A stool's seat rises on a screw spindle. This part is the fixed nut that carries the spindle and keeps it upright.

Datum: the lower end of the head sleeve; heights go up.
- Sleeve: bore 30 mm, height 0 to 48, already welded to the frame.
- Spindle: 22 mm, right-handed trapezoidal thread, pitch 4, core 19.1, flanks at 15 degrees.
- A 28 mm washer on the spindle's tip stops against this part's underside, which must lie between 0 and -5.
- A flange with a 25 mm hole, 2.66 thick, sits with its underside at 107. Nothing may stand above it.
- Two brace arms are welded on at about height 67.
- Load: 1,110 N down with 111 N·m of lean.
- The spindle is turned several times a day, greased, for ten years.
- 2,000 a year.

Weld heat is the enemy of a thread, so I keep the two apart. One turned piece of S235, 111 mm long, has a 29.7 mm stem that slides into the sleeve and a 31 mm body that rests on top of it. The stem shows 2 mm below the sleeve for the lower bead.

The thread is 36 mm long, nine turns, between two reliefs 23 mm across. It starts 5 mm above the sleeve's lower end and stops 7 mm below the upper one. Over the nine turns the flanks bear 1,110 / 706 = 1.6 MPa.

Above it, a 61 mm plain guide takes the lean. The brace arms are welded round it, so it is reamed afterwards to 22.225 mm, a 7/8 inch reamer's size. From mid-thread to the guide's top is 86 mm, which makes the side force 1,290 N. A 24.7 mm pilot, 2 mm high, centres the flange and stays below its top.

The model, in CadQuery:

```python
"""Bush.

z = 0 is its underside, 2 mm below the sleeve's lower end. SLEEVE_Z, BUSH_Z, FLANGE_Z and TIP_Z are heights above the floor.
"""

from math import radians, tan
import cadquery as cq

ROOT_GAP = 0.3
SLEEVE_L = 48
SLEEVE_Z = 482
SLEEVE_BORE = 30
BUSH_D, BUSH_Z, FLANGE_Z = 31, 480, 589
STEM_D, STEM_L = SLEEVE_BORE - ROOT_GAP, SLEEVE_Z + SLEEVE_L - BUSH_Z  # the bush's part in the sleeve
FLANGE_HOLE = 25
PILOT_D, PILOT_L = FLANGE_HOLE - ROOT_GAP, 2  # centres the flange
BUSH_L = FLANGE_Z + PILOT_L - BUSH_Z
RELIEF_D, RELIEF_L, BUSH_THREAD = 23, 7, 36  # the thread lies between two reliefs
GUIDE_D = 22.225  # above them a 7/8 inch reamed bore steadies the spindle
PITCH = 4
FLANK = 15
NUT_BORE = 19.6
NUT_ROOT = 22.5
NUT_GROOVE = 1.55
LIFT = 4  # the spindle's tip is taken to stand this far below the bush
TIP_Z = BUSH_Z - LIFT
EDGE = 0.5


def thread_groove(root_d, open_d, root_w, length, phase=0):
    """The turns of a trapezoidal groove along z; it crosses +X at the height phase."""
    open_w = root_w + abs(open_d - root_d) * tan(radians(FLANK))
    helix = cq.Wire.makeHelix(PITCH, PITCH, root_d / 2)
    turn = (
        cq.Workplane("XZ")
        .polyline([(root_d / 2, -root_w / 2), (open_d / 2, -open_w / 2), (open_d / 2, open_w / 2), (root_d / 2, root_w / 2)])
        .close()
        .sweep(cq.Workplane(obj=helix), isFrenet=True)
        .val()
    )
    return cq.Workplane().newObject(
        [turn.translate(cq.Vector(0, 0, phase % PITCH + k * PITCH)) for k in range(-2, int(length / PITCH) + 1)]
    )


def nut_phase(z, turn=0):
    """Where the groove of a nut that stands at z, turned so far, crosses its own +X: on the spindle's crest."""
    return (TIP_Z - z + PITCH * (0.5 + turn / 360)) % PITCH


thread_end, shoulder = RELIEF_L + BUSH_THREAD, BUSH_L - PILOT_L

# upper relief, guide and pilot
upper = (
    cq.Workplane("XZ")
    .polyline([
        (RELIEF_D / 2, thread_end), (STEM_D / 2, thread_end), (STEM_D / 2, STEM_L), (BUSH_D / 2, STEM_L), (BUSH_D / 2, shoulder),
        (PILOT_D / 2, shoulder), (PILOT_D / 2, BUSH_L), (GUIDE_D / 2, BUSH_L), (GUIDE_D / 2, thread_end + RELIEF_L),
        (RELIEF_D / 2, thread_end + RELIEF_L),
    ])
    .close()
    .revolve(360, (0, 0, 0), (0, 1, 0))
)

bush = (
    cq.Workplane("XY")
    .circle(STEM_D / 2)
    .circle(NUT_BORE / 2)
    .extrude(thread_end)
    .faces("<Z")
    .edges(cq.selectors.RadiusNthSelector(-1))
    .chamfer(EDGE)
    .cut(thread_groove(NUT_ROOT, NUT_BORE - 1, NUT_GROOVE, thread_end, nut_phase(BUSH_Z)))
    .cut(cq.Workplane("XY").circle(RELIEF_D / 2).extrude(RELIEF_L))
    .union(upper)
)

result = bush
```
